- Screw-in housing for the lowering valve of a hydraulic lift. A pin pushes a ball off its seat and lets oil back to the tank.
- Datum: the valve block's face; depths run inward.
- Port: 18 mm reamed to 8 mm deep, M16 x 1.5 to 20.5 mm, then 14.5 mm to a flat floor at 44 mm. Pressure oil, up to 23 MPa, enters through the floor. A 9 mm return drilling meets the port at 27 mm.
- Floor seal: copper washer 10 x 14 x 1.
- Ball: 6 mm, centred 31 mm deep when shut, with a 6.2 mm spring behind it that rests on an insert flush with the floor. It lifts 4.1 mm.
- Pin: 8 mm shank with its own O-ring, and a 4 mm tip. Its 13 mm return spring rests on the housing's outer end.
- Neighbour: a fitting 28 mm across, 32 mm away.
- 400 a year.

Pressure must be sealed at the floor and only return oil at the mouth. The 13 mm nose therefore presses on the copper washer, and the hexagon stops 1 mm clear of the block so that all the tightening goes there. An O-ring 15 x 2 in the 18 mm bore, squeezed 25%, keeps the return oil in.

I saw it from 304 hexagon bar, 19 mm across flats. That gives the return spring its seat and leaves room for a socket beside the neighbouring fitting. The body is 52 mm long, with 8 mm of thread.

The seat is 4 mm across, so 23 MPa holds the ball with 289 N, which a hand lever can overcome. The ball sits in a 7 mm pocket. The 8 mm pin bore and the seat are reamed in one chucking, because the pin's tip must enter the seat without rubbing.

Past the seat, the oil leaves by a 3 mm cross hole and runs along the gap round the nose to the return drilling.

CAD program (CadQuery, mm):

```python
"""Release body: z = 0 is the hexagon's outer end, z runs inward, and the valve block's face lies at z = 9."""

from math import radians, sqrt, tan
import cadquery as cq

BLOCK_L = 56
BARREL_THREAD = 16
CHECK = (6, 4.8)
BALL_BORE = 7
RELEASE_AF = 19
RELEASE_HEX_L = 8
RELEASE_PORT, RELEASE_NOSE_D, BODY_SEAL_D, BODY_GROOVE = 44, 13, 18, (15, 2.7)  # the release valve's body
RELEASE_D = 8
METER_D = 4


def cone(d):
    """Length of a 118 degree drill point."""
    return d / 2 / tan(radians(59))


def seated(ball, seat):
    """Height of a ball's centre over the rim that it sits in."""
    return sqrt(ball**2 - seat**2) / 2


PLUG_SEAL_T = 1
CHECK_COIL = (6.2, 0.5)
CHECK_FITTED = 11.5
ON_BALL = seated(CHECK[0], CHECK_COIL[0] - 2 * CHECK_COIL[1])  # from a ball's centre to its spring
BODY_L, BODY_U = RELEASE_HEX_L + RELEASE_PORT, -BLOCK_L - PLUG_SEAL_T - RELEASE_HEX_L  # its nose seats on a copper washer, so its hexagon stands clear of the block
FLOW_VALVE_U = RELEASE_PORT - BLOCK_L
RELEASE_BALL_U = FLOW_VALVE_U - CHECK_FITTED - ON_BALL


def turned(outside, inside):
    """A round piece about z, from (diameter, z) points that rise along its outside and along its bore."""
    points = [(d / 2, z) for d, z in outside + inside[::-1]]
    return cq.Workplane("XZ").polyline(points).close().revolve(360, (0, 0, 0), (0, 1, 0))


def groove(d, z, root, width):
    return [(d, z), (root, z), (root, z + width), (d, z + width)]


def tip(d, z, c=1):
    return [(d, z - c), (d - 2 * c, z)]


BODY_GROOVE_Z, BODY_THREAD, BODY_CROSS = RELEASE_HEX_L + 2.5, (19, 27), (3, 31)  # the cross hole's size and place
BODY_BORE_L, BODY_SEAT = 33, RELEASE_BALL_U - seated(CHECK[0], METER_D) - BODY_U
RELEASE_BODY = ([(RELEASE_AF - 1, 0), (RELEASE_AF + 3, 1.2), (RELEASE_AF + 3, RELEASE_HEX_L), (BODY_SEAL_D - 0.1, RELEASE_HEX_L)] + groove(BODY_SEAL_D - 0.1, BODY_GROOVE_Z, *BODY_GROOVE)
                + [(BODY_SEAL_D - 0.1, BODY_THREAD[0] - 3), (BARREL_THREAD - 2.4, BODY_THREAD[0] - 3), (BARREL_THREAD - 2.4, BODY_THREAD[0]), (BARREL_THREAD, BODY_THREAD[0])]
                + tip(BARREL_THREAD, BODY_THREAD[1], (BARREL_THREAD - RELEASE_NOSE_D) / 2) + [(RELEASE_NOSE_D, BODY_L)])
BODY_BORE = [(RELEASE_D + 1, 0), (RELEASE_D, 0.9), (RELEASE_D, BODY_BORE_L - 1), (RELEASE_D - 0.2, BODY_BORE_L - 1), (RELEASE_D - 0.2, BODY_BORE_L),
             (METER_D, BODY_BORE_L + cone(RELEASE_D - 0.2 - METER_D)), (METER_D, BODY_SEAT), (BALL_BORE, BODY_SEAT), (BALL_BORE, BODY_L)]

hexagon = cq.Workplane("XY").polygon(6, RELEASE_AF, circumscribed=True).extrude(BODY_L).rotate((0, 0, 0), (0, 0, 1), 30)
cross_hole = cq.Workplane("YZ", origin=(0, 0, BODY_CROSS[1])).circle(BODY_CROSS[0] / 2).extrude(RELEASE_AF / 2, both=True)

result = turned(RELEASE_BODY, BODY_BORE).intersect(hexagon).cut(cross_hole)
```
